A cabinet is held down on a robot's base by M8 screws through its floor rails. The rails are square tube, 30 x 30 with 2 mm walls, and would collapse under the screws. Each screw needs a solid seat.

From the inside of the tube's bottom wall: that wall has a 9 hole for the screw. Below it lies a 3 mm sole plate with a 17 hole, and below that the 30 wide shoulder of a pillar. The tube's top wall, from 26 to 28, has a 22.5 hole through which your part goes in. It will be welded there. The screw's head is 13 across and clamps with 12 kN.

There are eight screws to a robot, so we need 800 a year.

The clamping force has to reach the pillar without touching the tube's top wall. A plain thick ring does that: 22 outside, 9 bore, 30 long, turned from S235 bar, which welds to the tube without trouble.

The outside diameter matters most at the lower end. The sole's hole is 17, so a ring no wider than that would push the 2 mm tube wall down into it. At 22, or 21.4 inside its broken edge, the ring overlaps the sole's edge all round, with 12,000/(π/4 x (21.4² - 17²)) = 90 MPa. Under the screw's head the pressure is 12,000/(π/4 x (13² - 9.6²)) = 199 MPa, still below yield.

It drops through the 22.5 hole with 0.5 of play. The 30 length brings its top 2 above the tube, which leaves an edge for the weld and keeps the head's seat clear of it. The edges are broken by 0.3.

The part in CadQuery (millimetres):

```python
"""Rail bush."""

import cadquery as cq

broken = 0.3  # chamfer on the ring's edges
clearance = {2.5: 2.9, 3: 3.4, 4: 4.5, 5: 5.5, 6: 6.6, 8: 9}  # ISO 273, medium
rail_bush = dict(d=22, l=30)  # solid metal under the head of each screw that holds the cabinet down

bush = (
    cq.Workplane("XY")
    .circle(rail_bush["d"] / 2)
    .circle(clearance[8] / 2)
    .extrude(rail_bush["l"])
    .faces("<Z or >Z")
    .edges()
    .chamfer(broken)
)

result = bush
```
